Joining an air piston to a gripper's linkage, this rod pushes with 141 N and pulls with 121 N at 7 bar; guides elsewhere take all side load. It slides in a 6 mm bronze bush and through a U-cup whose lips stand at 5.7 mm when free, and it is pushed through both from behind, front end first. At the front it joins a rod eye with an M4 thread 7.1 mm deep. At the rear it carries a stack 12.3 mm long with a 4.1 mm hole, held by an M4 locknut 5 mm high at 1.5 N·m. The eye's rear face and the stack's front face are 26.5 mm apart. Compressed air may bring condensate. Yearly need: 5,000.

Condensate and a rubbing seal call for a hard stainless surface, so the rod is 420, turned and threaded at both ends, hardened, then ground on its journal. At 5.96 mm it runs in the 6 mm bush with 0.04 mm of play.

The journal is 26.5 mm long, and its two end faces are the shoulders for eye and stack. The front edge tapers by 0.25 mm a side over 0.8 mm, down to 5.46 mm, so it slips under the seal's 5.7 mm lips. The rear shoulder stays square and full, since the stack is clamped on it.

The front stud is 6 mm long, with a 3.1 mm relief that lets the eye pull up to the shoulder. Tightening to 1.5 N·m gives roughly 1.5 / (0.2 × 0.004) = 1.9 kN, or 250 MPa in the relief, far more than the air adds. The rear stem is 18.5 mm long, threaded over its last 8 mm, and stands 1.2 mm out of the nut.

The model, in build123d:

```python
"""Piston rod."""

from build123d import *

WIDTH = 30
LEAD_IN = 0.5
BUSH_BORE = 6
STEM = 4
STEM_L = 18.5
ROD_D, ROD_L, ROD_RAMP = BUSH_BORE - 0.04, 26.5, (0.8, 0.25)
STUD_L, RELIEF_D, RELIEF_L = 6, 3.1, 1.5
ROD_OUTSIDE = [(-STUD_L, STEM, LEAD_IN), (0, STEM), (0, ROD_D, ROD_RAMP), (ROD_L, ROD_D), (ROD_L, STEM), (ROD_L + STEM_L, STEM, LEAD_IN)]
STUD_RELIEF = (-RELIEF_L, 0, RELIEF_D)


def chamfered(outline):
    """The (x, radius) corners of a turned outline. Beyond its ends lie the end faces, toward the axis."""
    ring = [(outline[0][0], 0), *outline, (outline[-1][0], 0)]
    return broken(ring)[1:-1]


def bored(outline):
    """The (x, radius) corners of a bore. Beyond its ends lie the end faces, away from the axis."""
    ring = [(outline[0][0], 2 * WIDTH), *outline, (outline[-1][0], 2 * WIDTH)]
    return broken(ring)[1:-1]


def broken(ring):
    points = []
    for k, (x, d, *size) in enumerate(ring):
        if not size:
            points.append((x, d / 2))
            continue
        along, across = size[0] if isinstance(size[0], tuple) else size * 2
        for x1, d1, *_ in (ring[k - 1], ring[k + 1]):
            points.append((x + along * ((x1 > x) - (x1 < x)), d / 2 + across * ((d1 > d) - (d1 < d))))
    return points


def half_section(outside, inside=None):
    """The sketch that is revolved about x."""
    outer = chamfered(outside)
    inner = bored(inside) if inside else [(outer[0][0], 0), (outer[-1][0], 0)]
    with BuildSketch() as sketch:
        Polygon(*inner, *outer[::-1], align=None)
    return sketch.sketch


def groove_section(groove, rim_d):
    start, end, root_d = groove
    with BuildSketch() as sketch:
        with Locations(((start + end) / 2, (root_d + rim_d) / 4)):
            Rectangle(end - start, abs(rim_d - root_d) / 2)
    return sketch.sketch


with BuildPart() as rod:
    revolve(half_section(ROD_OUTSIDE), Axis.X)
    revolve(groove_section(STUD_RELIEF, ROD_D), Axis.X, mode=Mode.SUBTRACT)

result = rod.part
```
